An airspeed probe hangs under a drone's wing in two clips, and the skin there is only 0.9 mm plastic, too thin for a thread. This piece sits inside the wing and takes the front clip's two 2.2 x 6.5 mm tapping screws, which come from below, 24 mm apart along the span, with their heads 1.6 mm below the skin's outer face. The skin's inner face drops about 3° toward the rear, and a 10 mm tube runs along the span 8 mm behind the screws. A knock of 10 N on the probe's tip pulls the clip down with about 31 N. It has to last from -20 to 50 °C, and 150 are needed a year.

Each screw has to hold about 16 N. It is 6.5 mm long and spends 1.6 mm in the clip and 0.9 in the skin, so nearly 4 mm remain for this piece. That is ample in nylon, which also grips a tapping screw without cracking.

The block is 32 mm long, 8 mm wide and about 6 mm high. It reaches 4 mm beyond each screw, which gives the threads material all round and spreads the pull over the glue, and it stays 4 mm clear of the tube behind.

Its underside follows the skin's curve at 0.15 mm for an even glue line. Across the block's 8 mm that curve is only 0.02 mm deep, so a flat strip, laid along the skin's slope, would bond as well. Sintering PA12 gives that curve without a tool, and a part this small fits between others in the powder. The two 1.7 mm pilot holes go right through, so a screw never meets a blind end.

The part in build123d (millimetres):

```python
"""Pitot doubler, drawn at its place in the wing: x runs out along the span, y to the rear, z up. The screws' middle lies at x = 1216, y = -85."""

import math
from itertools import accumulate
from build123d import *

BOND = 0.15  # glue line
SEAM = 0.09  # from a formed shell's rim to its parting
WING_JOINT = 680
HALF_SPAN = 1750
ROOT_LE, ROOT_TE, LE_SWEEP, TE_SWEEP = -149, 186, 0.045, -0.086
WING_ABOVE, WING_BELOW = (32, 23), (11, 6)  # at joint and tip, inside the skin
WING_WALL = 0.9
UPPER_CURVE, LOWER_CURVE = (0.33, 2.2, 1.7, 1), (0.24, 2, 1.25, 1)  # crest, fullness of the nose, powers of the run-out
PITOT_X = 1216
PITOT_Z = -16.5
PITOT_CLIPS = (-85, 9)
PITOT_SCREW_X = 12
Y = Vector(0, 1, 0)
Z = Vector(0, 0, 1)
SIDES = (1, -1)


def sin(angle):
    return math.sin(math.radians(angle))


def cos(angle):
    return math.cos(math.radians(angle))


def block(x0, x1, y0, y1, z0, z1, place=Location()):
    return Solid.make_box(x1 - x0, y1 - y0, z1 - z0, Plane(place * Pos(x0, y0, z0)))


def rod(d, start, along, length):
    return Solid.make_cylinder(d / 2, length, Plane(Vector(start), z_dir=Vector(along)))


def root_of(f, low, high):
    for _ in range(32):
        middle = (low + high) / 2
        low, high = (middle, high) if f(middle) < 0 else (low, middle)
    return low


def lines(*points):
    return [Edge.make_line(a, b) for a, b in zip(points, points[1:])]


def steps(start, end, count):
    return [start + (end - start) * k / count for k in range(count + 1)]


def loft_of(wires):
    return Solid.make_loft(wires, ruled=len(wires) == 2)


def quadrant(p, q, count):
    """Points on a^p + b^q = 1, from (0, 1) to (1, 0)."""
    turns = [90 * k / count for k in range(1, count)]
    reach = [root_of(lambda r: (r * sin(t)) ** p + (r * cos(t)) ** q - 1, 0, 1.5) for t in turns]
    return [(0, 1), *((r * sin(t), r * cos(t)) for r, t in zip(reach, turns)), (1, 0)]


def contour(le, te, crest_z, curve):
    """One side of an aerofoil, as (y, z) from the leading to the trailing edge."""
    share, n, p, q = curve
    crest = le[0] + share * (te[0] - le[0])
    nose = [(crest + (le[0] - crest) * a, le[1] + (crest_z - le[1]) * b) for a, b in quadrant(n, n, 14)[:0:-1]]
    return nose + [(crest + (te[0] - crest) * a, te[1] + (crest_z - te[1]) * b) for a, b in quadrant(p, q, 16)]


def contour_z(le, te, crest_z, curve, y):
    share, n, p, q = curve
    crest = le[0] + share * (te[0] - le[0])
    end, p, q = (le, n, n) if y < crest else (te, p, q)
    return end[1] + (crest_z - end[1]) * max(1 - ((y - crest) / (end[0] - crest)) ** p, 0) ** (1 / q)


def grown(line, by, side):
    """A contour across x, moved out along its normals; its leading edge keeps its height."""
    ways = [line[min(k + 1, len(line) - 1)] - line[max(k - 1, 0)] for k in range(len(line))]
    return [line[0] - Y * by, *(p + Vector(0, -t.Z, t.Y).normalized() * side * by for p, t in zip(line[1:], ways[1:]))]


def foil_wires(line, xs, by, last=30):
    """Closed outlines of an aerofoil, so far outside its inner contours. They end where it gets thinner than 1.2."""
    sections = [[grown(line(x, side), by, side) for side in SIDES] for x in xs]
    first = 1 + (by < -0.3)
    last = min(last, *(max(k for k in range(31) if upper[k].Z - lower[k].Z > 1.2) for upper, lower in sections))
    rounds = [[*upper[last:first - 1:-1], (upper[0] + lower[0]) / 2, *lower[first:last + 1]] for upper, lower in sections]
    run = [0, *accumulate(math.sqrt((b - a).length) for a, b in zip(rounds[0], rounds[0][1:]))]
    return [Wire([Edge.make_spline(points, parameters=run), *lines(points[-1], points[0])]) for points in rounds]


def foil_solid(line, x0, x1, by):
    return loft_of(foil_wires(line, steps(x0, x1, 3), by, 30 if by > 0.4 else 26 if by > -1 else 25))


def wing_foil(x, side):
    le, te = ROOT_LE + LE_SWEEP * (x - WING_JOINT), ROOT_TE + TE_SWEEP * (x - WING_JOINT)
    (root, tip), curve = (WING_ABOVE, UPPER_CURVE) if side > 0 else (WING_BELOW, LOWER_CURVE)
    return (le, side * SEAM), (te, side * SEAM), side * (root + (tip - root) * (x - WING_JOINT) / (HALF_SPAN - WING_JOINT)), curve


def wing_line(x, side):
    return [Vector(x, y, z) for y, z in contour(*wing_foil(x, side))]


def wing_z(x, y, side):
    return contour_z(*wing_foil(x, side), y)


def under_wing(x, y):
    """The place on the wing's underside; its z points down."""
    normal = Vector(wing_z(x + 1, y, -1) - wing_z(x - 1, y, -1), wing_z(x, y + 1, -1) - wing_z(x, y - 1, -1), -2).normalized()
    return Plane(Vector(x, y, wing_z(x, y, -1)) + normal * WING_WALL, normal.cross(Y), normal).location


PITOT_SPOTS = [under_wing(PITOT_X + side * PITOT_SCREW_X, y) for y in PITOT_CLIPS for side in SIDES]


def peg(place, d, z0, z1):
    return Solid.make_cylinder(d / 2, z1 - z0, Plane(place * Pos(0, 0, z0)))


def cut(*tools):
    """Takes the tools out of the part that is being built."""
    add(list(tools), mode=Mode.SUBTRACT)


def wing_core(x0, x1):
    return foil_solid(wing_line, x0, x1, -BOND)


def pitot_spots(y):
    return [place for place in PITOT_SPOTS if abs(place.position.Y - y) < 1]


y = PITOT_CLIPS[0]
lead = False

half, width = PITOT_SCREW_X + 4, 5.5 if lead else 4
with BuildPart() as part:
    add(block(PITOT_X - half, PITOT_X + half, y - width, y + width, -20, wing_z(PITOT_X, y, -1) + 6) & wing_core(PITOT_X - 30, PITOT_X + 30))
    cut(*[rod(7, (PITOT_X, y, PITOT_Z), Z, 30)] * lead, *(peg(place, 1.7, -9, 0) for place in pitot_spots(y)))

result = part.part
```
